Four wires run down through a robot joint's hollow shaft and twist by 175° each way as it turns. On the drive board above the shaft, that twist and any pull must end before the terminals.

- Wires: two power wires and a thin twisted pair, 4.8 mm across as a bundle. They already carry their ferrules and plug when the piece is fitted.
- Board: 1.6 mm thick, with a hole of 9 × 7 mm, corners 1 mm, on the shaft's axis.
- A cable tie, 2.5 mm wide, may be used on the upper side.
- It goes in by hand from above, without tools, and must not turn or fall out.
- The insulation is slippery PTFE and must not be cut.
- Board temperature up to 85 °C.
- 1,000 a year.

PTFE is slippery and soft, so the wires need an even squeeze from something that yields. Pressed EPDM does that, stands the heat and snaps into the board.

The bore is 4.2 mm, 0.6 under the bundle. A 0.6 mm slit down one side lets the piece open round wires that already have their ferrules and plug.

The oblong hole stops the twist: the key that fills it is 9.3 × 7.3 mm, 0.15 over on every side, so it sits without play. Below the board a barb of 10.6 × 8.6 mm holds it in. It tapers at 45° over 1.2 mm to less than the hole's size, so that a push from above starts it. A head of 12 × 10 mm, also 1.2 thick, stops it on top.

Above the head stands a neck, 7 mm across and 4 high, which gives the 2.5 mm tie a seat. Its 1.4 mm wall passes the tie's force on to the wires and keeps the strap off their insulation.

The part in build123d (millimetres):

```python
"""Large wire grip."""

import math
from dataclasses import dataclass, replace
from build123d import *

SHOULDER_OFFSET = 140.5  # J1 to the upper arm's centre line
COUPLING_PLAY = 0.12  # off the spigots that enter a milled recess
CLAMP_GAP = 0.15  # beside a clamped bearing ring, whose width may be 0.1 under
BREAK = 0.3
PITCH = {2: 0.4, 2.5: 0.45, 3: 0.5, 4: 0.7, 5: 0.8, 6: 1}
CLEARANCE = {2: 2.4, 2.5: 2.9, 3: 3.4, 4: 4.5, 5: 5.5, 6: 6.6, 8: 9}
COUNTERBORE = {2.5: 5, 3: 6, 4: 8, 5: 10}
SUNK_HEAD, SUNK = 2.24, 0.1  # ISO 10642: the head in diameters; how far it lies under the face


def evenly(count, first=0):
    return tuple(first + 360 * k / count for k in range(count))


def polar(radius, angle, z=0):
    return Vector(radius * math.cos(math.radians(angle)), radius * math.sin(math.radians(angle)), z)


@dataclass(frozen=True)
class Holes:
    """Like holes along z. Their mouths lie at z, on a face that looks up (1) or down (-1)."""
    spots: tuple
    z: float
    up: int
    d: float
    depth: float
    kind: str = "drilled"  # or tapped, reamed
    through: bool = False
    counterbore: tuple = ()  # diameter, depth
    countersink: float = 0

    @property
    def mouths(self):
        return [Pos(p.X, p.Y, self.z) * Rot(0 if self.up > 0 else 180, 0, 0) for p in self.spots]

    @property
    def seats(self):
        """Where the screws' heads bear."""
        return [at * Pos(0, 0, -self.counterbore[1] if self.counterbore else 0) for at in self.mouths]

    @property
    def core(self):
        """Diameter and depth of the hole that is drilled first."""
        if self.kind == "tapped":
            return round(self.d - PITCH[self.d], 2), self.depth + 2 * PITCH[self.d]
        return (self.d - 0.2, self.depth + 1) if self.kind == "reamed" else (self.d, self.depth)


def circle(diameter, angles):
    return tuple(polar(diameter / 2, a) for a in angles)


def clear(spots, z, up, thread, depth, sunk=0):
    return Holes(spots, z, up, CLEARANCE[thread], depth, through=True, counterbore=(COUNTERBORE[thread], sunk) if sunk else ())


def tapped(spots, z, up, thread, depth, through=False):
    return Holes(spots, z, up, thread, depth, "tapped", through)


COUPLING_ANGLES = (30, 60, 90, 120, 150, 210, 240, 270, 300, 330)  # from the locating screw
HEEL_LAND, LIP_LAND = 3, 2  # on the two sides of the spanner gap, under the sealing band
HEEL_RIDGE = (0.7, 0.8)  # it ends the heel's land, and makes a groove of it: high, long
BOARD_THICKNESS = 1.6
SOLENOID_ANGLE = 90
READER_ANGLE = 270
MAGNET_OVERHANG = 2
READ_GAP, READER_ARM, CODE_DISC, CODE_SCREW = 0.3, 1.8, 1.2, (2, 3)
CLUTCH_SHEET, LINING, LINING_GLUE = 0.9, 0.5, 0.05  # the first as ground
GUIDE_POCKET = 1


@dataclass(frozen=True)
class Wave:
    """A wave spring of nested turns, which pushes with these newtons at its fitted height."""
    height: float
    free: float
    thick: float
    waves: int
    newtons: int


class Module:
    """What follows from a module's sizes: the heights of its stack, from the output face up, and its holes."""

    def __init__(s):
        s.rim = s.offset + s.edge - s.seam  # x of the branch's end
        s.seat = s.rim - s.recess  # x of its ribbed face
        s.face = s.seat - s.offset
        s.disc = s.recess + LIP_LAND
        s.retainer_z = s.edge - HEEL_LAND
        s.roller_z = s.retainer_z + s.retainer
        s.hub_z = s.roller_z + s.pilot
        s.flange_top = s.hub_z - CLAMP_GAP
        s.cup_z = s.roller_z + s.roller[2] + s.hub_collar
        s.spline_z = s.cup_z + s.cup_length
        s.web_z = s.spline_z + s.spline_width
        s.shaft_z = s.web_z - BREAK
        s.front_z = s.web_z + s.lip
        s.web_top = s.front_z + s.front_bearing[2]
        s.stack_z = s.web_top + 1 + s.end_winding
        s.winding_top = s.stack_z + s.stack + s.end_winding
        s.plate_z = s.stack_z + s.stack + MAGNET_OVERHANG + 0.5
        s.plate_top = s.plate_z + s.plate_thickness
        s.floor = s.plate_z + 1.5
        s.brake_z = s.plate_top + 0.5
        s.slip_z = s.brake_z + s.brake_flange
        s.washer_z = s.slip_z + s.shim + s.slip.height
        s.lining_z = s.washer_z + CLUTCH_SHEET
        s.star_z = s.lining_z + LINING + LINING_GLUE
        s.clamp_z = s.star_z + s.sheet + LINING_GLUE + LINING
        s.code_z = s.clamp_z + CLUTCH_SHEET
        s.code_top = s.code_z + s.code_ring
        s.shaft_top = s.code_top - 0.5
        s.disc_z = s.code_top + READER_ARM + 2 * READ_GAP
        s.board_z = s.plate_top + s.spacer
        s.board_top = s.board_z + BOARD_THICKNESS
        s.post_top = s.plate_top + s.post
        s.tube_seat = s.face + s.tube_recess
        s.tube_ends = (s.face + 1.5, s.disc_z + CODE_DISC)
        s.land = s.ring + 0.1
        s.ridge = s.spigot - COUPLING_PLAY + 2 * HEEL_RIDGE[0]
        s.room = s.barrel - 2 * s.wall
        s.winding = (s.stator_bore + 2.6, s.stator - 2 * s.stator_rim)
        s.lead_radius = sum(s.winding) / 4
        s.pin_z = s.star_z + s.sheet / 2
        s.pin_tip = s.star / 2 + 0.5
        s.guide_x = s.pin_tip + s.guide[0] / 2
        s.guide_z = s.plate_top - GUIDE_POCKET
        s.solenoid_x = s.pin_tip + s.guide[0]
        s.spring_x = s.solenoid_x + s.solenoid[0] - 1 - s.spring
        s.tab_x = s.solenoid_x + s.solenoid[0] + s.stroke + 0.2
        s.rod = s.brake_thread + 1
        s.set_screw_z = (s.slip_z + s.clamp_z) / 2
        s.flat = s.rear_bearing[0] / 2 - 0.5
        s.hub_flat = s.brake_spigot / 2 - 0.8
        s.code_hub = s.tube_bearing[0] + 2 * CODE_SCREW[1]
        s.code_screw_z = (s.code_top + s.disc_z) / 2

        s.coupling_taps = tapped(circle(s.coupling_circle, COUPLING_ANGLES), 0, 1, s.thread, s.coupling_screw - s.disc + 1.5)
        s.retainer_holes = clear(circle(s.retainer_circle, evenly(s.retainer_screws, 180 / s.retainer_screws)), s.retainer_z, -1, s.retainer_thread, s.retainer, s.retainer_thread + 0.3)
        s.retainer_taps = tapped(s.retainer_holes.spots, s.roller_z + CLAMP_GAP, -1, s.retainer_thread, 7)
        s.flange_holes = clear(circle(s.flange_circle, evenly(8, 22.5)), s.face, -1, s.hub_thread, s.flange_top - s.face, s.hub_z - s.face + s.hub_grip - s.flange_screw)
        s.flange_taps = tapped(s.flange_holes.spots, s.hub_z, -1, s.hub_thread, s.hub_grip + 1.6 * PITCH[s.hub_thread])
        s.flange_dowel = Holes(circle(s.flange_circle, (180,)), s.flange_top, 1, s.dowel[0], s.dowel[1] / 2 + 0.5, "reamed")
        s.hub_dowel = replace(s.flange_dowel, z=s.hub_z, up=-1, depth=s.dowel[1] / 2)
        s.cup_holes = clear(circle(s.cup_circle, evenly(s.cup_screws)), s.cup_z + s.boss[2] + s.sheet, 1, s.cup_thread, s.boss[2] + s.sheet)
        s.cup_taps = tapped(s.cup_holes.spots, s.cup_z, 1, s.cup_thread, s.hub_grip + 1.6 * PITCH[s.cup_thread])
        s.spline_holes = clear(circle(s.spline_circle, evenly(s.spline_screws)), s.spline_z, -1, s.thread, s.spline_width)
        s.spline_taps = tapped(s.spline_holes.spots, s.web_z, -1, s.thread, s.web_top - s.web_z, True)
        s.cam_holes = clear(circle(s.cam_circle, evenly(4, 45)), s.spline_z, -1, s.cam_thread, s.shaft_z - s.spline_z)
        s.cam_taps = tapped(s.cam_holes.spots, s.shaft_z, -1, s.cam_thread, 2.2 * s.cam_thread)
        s.tube_holes = clear(circle(s.tube_circle, evenly(4)), s.tube_seat - s.tube_flange[1], -1, s.brake_thread, s.tube_flange[1])
        s.tube_taps = tapped(s.tube_holes.spots, s.tube_seat, -1, s.brake_thread, 2.5 * s.brake_thread)
        s.plate_holes = clear(circle(s.plate_circle, (25, 120, 240, 335)), s.plate_top, 1, s.thread, s.plate_thickness, s.thread + 0.5)
        s.plate_taps = tapped(s.plate_holes.spots, s.plate_z, 1, s.thread, 2 * s.thread + 0.5)
        s.post_taps = tapped(circle(s.post_circle, s.post_angles), s.plate_top, 1, 3, s.plate_thickness, True)
        s.spacer_taps = tapped(circle(s.spacer_circle, s.spacer_angles), s.plate_top, 1, s.spacer_thread, s.plate_thickness, True)
        s.clamp_holes = clear(circle(s.brake_circle, evenly(3, 60)), s.code_z, 1, s.brake_thread, CLUTCH_SHEET)
        s.code_holes = replace(s.clamp_holes, z=s.code_top, depth=s.code_ring, countersink=SUNK_HEAD * s.brake_thread + 2 * SUNK)
        s.clamp_taps = tapped(s.clamp_holes.spots, s.clamp_z, 1, s.brake_thread, s.clamp_z - s.brake_z, True)
        ears = lambda x, y: clear((Vector(x, y, 0), Vector(x, -y, 0)), s.plate_top + 1.5, 1, s.brake_thread, 1.5)
        under = lambda holes, angle: tapped(tuple(p.rotate(Axis.Z, angle) for p in holes.spots), s.plate_top, 1, s.brake_thread, s.plate_thickness, True)
        s.solenoid_holes = ears(s.plate_circle / 2 - 1, s.solenoid[1] / 2 + s.brake_thread + 0.5)
        s.solenoid_taps = under(s.solenoid_holes, SOLENOID_ANGLE)
        guide_y = (s.guide[1] - s.guide[0]) / 2
        s.guide_holes = clear((Vector(s.guide_x, guide_y, 0), Vector(s.guide_x, -guide_y, 0)), s.guide_z + s.guide[2], 1, s.brake_thread, s.guide[2])
        s.guide_taps = replace(under(s.guide_holes, SOLENOID_ANGLE), z=s.guide_z, depth=s.plate_thickness - GUIDE_POCKET)
        s.reader_holes = ears(s.plate_circle / 2 - 1, s.reader[1] / 2 + s.brake_thread + 0.5)
        s.reader_taps = under(s.reader_holes, READER_ANGLE)


class Large(Module):
    name = "Large"
    barrel, neck, blend, wall = 118, 115, 4, 3.5
    offset, edge, seam, ring = SHOULDER_OFFSET, -60, 9, 4.2
    rim_z = 49.5  # the slanted rim, on the axis
    arch_top, arch_radius = -31, 80  # the arched step round the barrel
    top, crown, cap_round, cap_wall, bead = 81.5, (106, 2.5), 3, 2.5, (1.8, 5)
    facet, facet_angles, grooves = 41, (0, 180), 13
    post_circle, post_angles, post = 99, evenly(4, 45), 32
    spigot, recess, coupling_circle, thread, coupling_screw, keyhole = 110, 6, 98, 4, 16, 9.5
    pocket_rings, pocket_depth, wire_pocket, channel = ((20, 36), (39, 52)), 30, (34, 47.5), (22, 44)
    retainer, retainer_circle, retainer_screws, retainer_thread, retainer_screw = 7, 99, 12, 3, 10
    roller_shoulder, backing = 82, 2
    roller, roller_circle, output_seal, tube_seal = (60, 90, 13), 74.2, (70, 78, 5), (16, 22, 3)
    pilot, hub_collar, hub_thread, hub_grip, flange_circle, flange_screw, dowel = 3, 3, 5, 8, 48, 20, (5, 12)
    spline, spline_width, spline_circle, spline_screws, pitch_circle = 85, 10, 75, 12, 63.5
    cup_length, boss, cup_circle, cup_screws, cup_thread, cup_screw, spline_screw = 22, (20, 40, 6), 30, 8, 6, 16, 18
    cam_circle, cam_thread, cam_screw = 31, 4, 16
    lip, front_bearing, rear_bearing, tube_bearing, shaft_bore = 1.5, (40, 52, 7), (25, 37, 7), (15, 21, 4), 17
    preload, slip, shim = Wave(1, 1.9, 0.7, 5, 180), Wave(2, 5.6, 0.84, 3, 106), 0.5
    stator, stack, stator_bore, stator_rim, end_winding, rotor_bore = 85, 23, 63, 2.2, 5.5, 51
    plate, plate_thickness, plate_circle = 107, 10, 95
    brake, brake_flange, brake_spigot, brake_circle, brake_thread, set_screw, star, sheet = 48, 1.2, 40.5, 33, 3, (4, 6), 55, 2
    solenoid, pin, stroke, spring, reader, code_ring = (14, 14, 13), 5, 3.5, 3.5, (10, 12), 2.5
    spring_push = (0.14, 0.5)  # newtons on the brake pin: dropped, pulled in
    guide, guide_screw, tab = (7, 20, 11.5), 16, (1.5, 8)
    tube, tube_flange, tube_circle, tube_recess, bush = (13, 16), (34, 2.5), 26.5, 8, (12, 19, 4.5)
    board, spacer, spacer_thread, spacer_circle, spacer_angles = 106, 20, 3, 95, (57, 147, 213, 303)
    rated, lasting, peak, speed = 87, 140, 204, 150  # the gear's N m: at 2000 rpm, at most on average, at start and stop
    motor_amps, motor_wire = 12, "AWG16 PTFE"
    fuse, bus_wire, bundle = 16, "AWG14 PTFE flex", 4.8  # the 48 V line that feeds modules of this size


LARGE = Large()
GRIP_HOLE = (9, 7, 1)  # for the wire grip in the board's middle: long, wide, corners
GRIP_TIGHT, GRIP_HEAD, GRIP_BARB, GRIP_RIM = 0.15, 1.5, 0.8, 1.2  # key, head and barb, beyond the hole's edge; height of head and barb
GRIP_NECK, GRIP_SLIT, GRIP_SQUEEZE = (7, 4), 0.6, 0.6  # the last off the wires' diameter
ABOVE = (Align.CENTER, Align.CENTER, Align.MIN)


def grip_outline(z, more):
    long, wide, corner = GRIP_HOLE
    with BuildSketch(Plane.XY.offset(z)) as outline:
        RectangleRounded(long + 2 * more, wide + 2 * more, corner + more)
    return outline.sketch


s = LARGE

(neck, high), top = GRIP_NECK, BOARD_THICKNESS + GRIP_RIM
with BuildPart() as part:
    extrude(grip_outline(0, GRIP_BARB), -GRIP_RIM, taper=45)
    extrude(grip_outline(0, GRIP_TIGHT), BOARD_THICKNESS)
    extrude(grip_outline(BOARD_THICKNESS, GRIP_HEAD), GRIP_RIM)
    with Locations((0, 0, top)):
        Cylinder(neck / 2, high, align=ABOVE)
        Cylinder((s.bundle - GRIP_SQUEEZE) / 2, 4 * high, mode=Mode.SUBTRACT)
        Box(GRIP_SLIT, neck, 4 * high, align=(Align.CENTER, Align.MAX, Align.CENTER), mode=Mode.SUBTRACT)

result = part.part
```
